A cabinet door is a steel pan 500 mm wide and 17 mm deep, with rims 1.5 mm thick. Its long sides have inward lips at the back, 10 mm wide, but its top and bottom rims end in a bare edge. A strip is wanted to close each of these, flush with the side lips and fitting the 480 mm between them. At the top it carries a foam seal, 8 mm wide, that starts 2 mm from the door's outer edge and presses with about 24 N. The rim's inner face is flat from 3 mm behind the door's front. Two strips per door make 4,000 a year.

What the edge lacks is a ledge, and the rim offers a flat face to fix it to. That calls for an angle: one leg lies against the rim for spot welds, the other forms the ledge.

The ledge is 8.5 mm wide. Starting from the rim's inner face it ends 10 mm from the door's edge, in line with the foam. The welded leg is 12.5 mm deep and stops 4.5 mm behind the door's front, clear of the rim's bend.

With 24 N spread along its length, 1 mm DC01 is ample and spot-welds readily to the 1.5 mm rim. A length of 479.6 mm leaves 0.2 mm to each side lip.

The strip is laser-cut, folded once and powder-coated with the door.

The part in CadQuery (millimetres):

```python
"""Door lip, drawn in its place at the top of the door.

The origin is the middle of the door's front face, with x across, y up and z forward.
"""

import cadquery as cq

HEIGHT = 1400
WIDTH = 500
FLOOR_GAP = 87
T_SHEET = 1.5
T_THIN = 1
SEAM = 0.2
DOOR_H = HEIGHT - FLOOR_GAP
DOOR_D = 17
DOOR_LIP = 10  # width of the door's side lips, and the ledge's reach from the door's edge

y = DOOR_H / 2

# Folded sheet with an inside radius of one thickness
result = (
    cq.Workplane("YZ")
    .moveTo(y - DOOR_LIP, -DOOR_D)
    .lineTo(y - T_SHEET - 2 * T_THIN, -DOOR_D)
    .tangentArcPoint((2 * T_THIN, 2 * T_THIN))
    .lineTo(y - T_SHEET, -3 * T_SHEET)
    .lineTo(y - T_SHEET - T_THIN, -3 * T_SHEET)
    .lineTo(y - T_SHEET - T_THIN, -DOOR_D + 2 * T_THIN)
    .tangentArcPoint((-T_THIN, -T_THIN))
    .lineTo(y - DOOR_LIP, -DOOR_D + T_THIN)
    .close()
    .extrude(WIDTH / 2 - DOOR_LIP - SEAM, both=True)
)
```
